A welding robot's upper arm is moved from the shoulder by a crank and a rod. This note covers the crank.

Its drive shaft has a 90 mm spigot, 2.8 mm long, and six M10 screws on a 50 mm circle, tightened to 30 kN each. A diamond-coated friction shim, 0.2 mm thick, lies on the spigot's end and bears 33 mm from the robot's middle plane, and the shaft comes from outside. A 22 mm pin, 195 mm from the shaft's axis, holds the rod. The rod's eye reaches 12 mm from the middle plane, and the wall of the slot round the crank's hub stands at 38.

The crank points to the rear and swings from 70° above level to 65° below. At 66.5° below it must land flat on a vertical buffer, whose face is 22 mm behind the shaft's axis and spans 125 to 185 mm below it. A brake stop gives 875 N m; the rod may then pull at only 20° to the crank. Spatter and dust are about. 1,000 a year.

At a brake stop the pin takes 875 / 0.195 = 4.5 kN across the crank. With the rod at 20°, another 12 kN pulls along it. Shock loads like these suit ductile iron, and a sand casting gives the odd outline without much cutting.

Between rod and slot wall there are 26 mm. I face the crank to 22, from 14 to 36, which leaves 2 mm on each side. A pocket 11 mm deep lightens the outer face. At the pocket the bending stress is about 26 N/mm². The pull runs in the rod's plane, some 23 mm beside the section's centre, and so adds about 80.

The hub has a 90 mm recess, 3 deep, and six M10 threads through the remaining 19 mm. On the friction shim, at 0.6, the screws hold 6 x 30 kN x 0.025 m x 0.6 = 2,700 N m. Without it, at 0.15, they would hold 675, less than the 875 of a brake stop. The pin's hole is reamed to 22 in an eye of 26 mm radius.

For the stop, a nose grows from the underside. Its face is tilted 23.5° to the crank's line, so it stands vertical at 66.5° down. Left as cast, with 2° of draft, this face would lean 0.8 mm across its 22 mm width, and its inner edge would land first. So it carries a pad with 2 to 3 mm of stock, and is milled square to the outer face, in the same clamping. It then touches over 55 x 22 mm, which gives about 4 N/mm² at 800 N m. The crank's inner and outer faces are milled too. They stay bare, as do the recess, the threads and the pin's hole, and the rest is painted.

The model, in FreeCAD:

```python
"""Crank, lying level: x runs from the shaft's axis back to the pin, y down, and z outward from the robot's middle plane."""

import math
import FreeCAD as App
import Part
from FreeCAD import Vector

SHOULDER_X = -150
CRANK = 195
STOCK = 3
LEAD = 0.5
Z = Vector(0, 0, 1)


def polar(r, angle, x=0, y=0):
    return x + r * math.cos(math.radians(angle)), y + r * math.sin(math.radians(angle))


def ring_of(r, count, start=0, x=0, y=0):
    return [polar(r, start + 360 * k / count, x, y) for k in range(count)]


def swung(circles, angle):
    """The circles, turned about the origin."""
    turn = App.Rotation(Z, angle)
    return [(*tuple(turn.multVec(Vector(x, y, 0)))[:2], r) for x, y, r in circles]


SHAFT_SCREWS = ring_of(25, 6)
CRANK_FACES = (14, 36)
REGISTER = 3
CRANK_RANGE = (-70, 65)
OVERRUN = 1.5
WALL_FACES = (-162, -143)
WALL_BUFFER = (60, 110, 15)
REAR_STOP = WALL_FACES[1] + WALL_BUFFER[2] - SHOULDER_X
CRANK_NOSE = swung([(REAR_STOP + 10, 180, 10), (REAR_STOP + 10, 125, 10)], -CRANK_RANGE[1] - OVERRUN)
STOP_PAD = swung([(REAR_STOP, 180, STOCK), (REAR_STOP, 130, STOCK)], -CRANK_RANGE[1] - OVERRUN)  # stock on the nose's face, which must land flat
CRANK_WAIST = (115, -5, 32)  # it clears the top edge of the buffer


def tangents(circles, inset=0):
    """For each corner circle: centre, radius, and the points where the outline meets and leaves it."""
    discs = [(Vector(x, y, 0), r - inset) for x, y, r in circles]
    normals = []
    for (a, ra), (b, rb) in zip(discs, discs[1:] + discs[:1]):
        length = (b - a).Length
        turn = App.Rotation(Z, -math.degrees(math.acos((ra - rb) / length)))
        normals.append(turn.multVec((b - a) * (1 / length)))
    return [(c, r, c + normals[k - 1] * r, c + normals[k] * r) for k, (c, r) in enumerate(discs)]


def outline(circles, height, inset=0):
    """Arcs and straights, like a belt round the circles."""
    arcs, edges = tangents(circles, inset), []
    up = Vector(0, 0, height)
    for (centre, r, meets, leaves), following in zip(arcs, arcs[1:] + arcs[:1]):
        chord = leaves - meets
        middle = centre + chord.cross(Z) * (r / chord.Length)
        edges.append(Part.Arc(meets + up, middle + up, leaves + up).toShape())
        edges.append(Part.LineSegment(leaves + up, following[2] + up).toShape())
    return Part.Wire(edges)


def prism(circles, start, end):
    return Part.Face(outline(circles, start)).extrude(Vector(0, 0, end - start))


def slab(circles, levels):
    """A drafted body through levels of (height, inset of the outline)."""
    return Part.makeLoft([outline(circles, height, inset) for height, inset in levels], True, True)


def bore(d, depth, x, top):
    """A hole with a lead at its mouth."""
    hole = Part.makeCylinder(d / 2, depth + 1, Vector(x, 0, top - depth))
    lead = Part.makeCone(d / 2, d / 2 + LEAD + 1, LEAD + 1, Vector(x, 0, top - LEAD))
    return hole.fuse(lead)


# the casting
low, high = CRANK_FACES[0] - STOCK, CRANK_FACES[1] + STOCK
levels = [(low, 0), (high, 1)]

# the arm's lower flank runs from the pin's boss to a circle at the waist; its heel is buried in the hub
centre, r, _, flank = tangents([(100, -6, 32), (CRANK, 0, 26)])[0]
heel = flank + (centre - flank) * (5 / r)

hub = slab([(0, 0, 54), CRANK_WAIST], levels)
arm = slab([*CRANK_NOSE, (heel.x, heel.y, 5), (CRANK, 0, 26)], levels)
pad = slab(STOP_PAD, levels)
crank = hub.fuse(arm).fuse(pad).removeSplitter()

pocket = slab([(82, -3, 21), (150, 0, 15)], [(high - 14, 1), (high + 1, 0)])
floor_edges = [e for e in pocket.Edges if all(abs(v.Z - (high - 14)) < 1e-3 for v in e.Vertexes)]
crank = crank.cut(pocket.makeFillet(4, floor_edges))

# inner face and outer face
face = [(0, 0, 56), (CRANK - 20, 0, 56)]
crank = crank.cut(prism(face, CRANK_FACES[0] - STOCK - 1, CRANK_FACES[0]))
crank = crank.cut(prism(face, CRANK_FACES[1], CRANK_FACES[1] + STOCK + 1))

# stop face, milled with the cutter's flank, in the outer face's clamping
stop = swung([(REAR_STOP - 10, 190, 10), (REAR_STOP - 10, 125, 10)], -CRANK_RANGE[1] - OVERRUN)
crank = crank.cut(prism(stop, CRANK_FACES[0] - 1, CRANK_FACES[0] + 23))

# shaft register
crank = crank.cut(bore(90, REGISTER, 0, CRANK_FACES[1]))

# shaft threads
for x, y in SHAFT_SCREWS:
    crank = crank.cut(Part.makeCylinder(5, 21, Vector(x, y, CRANK_FACES[0] - 1)))

# pin hole
crank = crank.cut(bore(22, 23, CRANK, CRANK_FACES[1]))

result = crank.removeSplitter()
Part.show(result)
```
